- Job: hold the outer ring of a robot shoulder's crossed roller bearing in its gear case, and carry the shaft seal that keeps the gear's oil in.
- Bearing: 70 x 100 x 13. Its free face is the datum.
- Steel gear case round it: 116 mm outside, end face 0.1 mm behind the datum, eight M4 threads on a 109 mm circle. An O-ring lies in that end face, close round the bearing, and needs a cover.
- Shaft seal: 78 x 90 x 5, beside the bearing.
- The next link's pocket turns relative to this part: 118 mm bore, floor 11.5 mm from the datum.
- Load: about 0.5 kN along the axis, either way, when the arm is swung sideways.
- Quantity: 400 a year.

Everything has to fit into 11.5 mm between the bearing and a moving floor. A ring 6 mm thick plus 4 mm M4 heads leaves 1.5 mm.

The ring is turned from C45, so it expands with the steel case. Its outside is 116 mm, like the case, and clears the pocket by 1 mm all round. The seal sits in a 90 mm bore, 5 mm deep. A 1 mm lip, 87 mm inside, remains between seal and bearing: it stops the seal and extends the clamping face.

The face is flat right across, so it also closes on the case's O-ring. Because the case ends 0.1 mm short, the ring bears on the bearing first and the screws really clamp it. Eight screws share 0.5 kN, about 63 N each, so their number serves even pressure rather than strength.

The part in FreeCAD (millimetres):

```python
"""Shoulder clamp ring, drawn about z. The bearing's free face, the datum, lies at z = 12; the pocket's floor lies below the ring, at z = 0.5."""

import FreeCAD as App
import Part
from FreeCAD import Vector

LEAD = 0.5
CLEAR = {2: 2.4, 3: 3.4, 4: 4.5, 5: 5.5, 6: 6.6, 8: 9, 10: 11}
roller_y = 12
case_d = 116
ring_pcd = 109
ring_screw = 4
lip_od = 90
lip_width = 5
RING_T = 6
RING_SCREWS = 8


def section(profile):
    """Half section of a round piece, through (diameter, station) or (diameter, station, chamfer)."""
    corners, points = [Vector(p[0] / 2, 0, p[1]) for p in profile], []
    for k, corner in enumerate(corners):
        cut = profile[k][2] if len(profile[k]) > 2 else 0
        if cut:
            for other in (corners[k - 1], corners[(k + 1) % len(corners)]):
                points.append(corner + (other - corner).normalize() * cut)
        else:
            points.append(corner)
    return Part.Face(Part.makePolygon(points + points[:1]))


def ring_screws(low):
    hole = Part.makeCylinder(CLEAR[ring_screw] / 2, RING_T, Vector(ring_pcd / 2, 0, low))
    return [hole.rotated(Vector(0, 0, 0), Vector(0, 0, 1), 360 * k / RING_SCREWS) for k in range(RING_SCREWS)]


def make_clamp_ring():
    low = roller_y - RING_T
    profile = section([
        (lip_od, low, LEAD),
        (case_d, low, LEAD),
        (case_d, roller_y),
        (lip_od - 3, roller_y),
        (lip_od - 3, low + lip_width),
        (lip_od, low + lip_width),
    ])
    ring = profile.revolve(Vector(0, 0, 0), Vector(0, 0, 1), 360)
    return ring.cut(ring_screws(low))


result = make_clamp_ring()
Part.show(result)
```
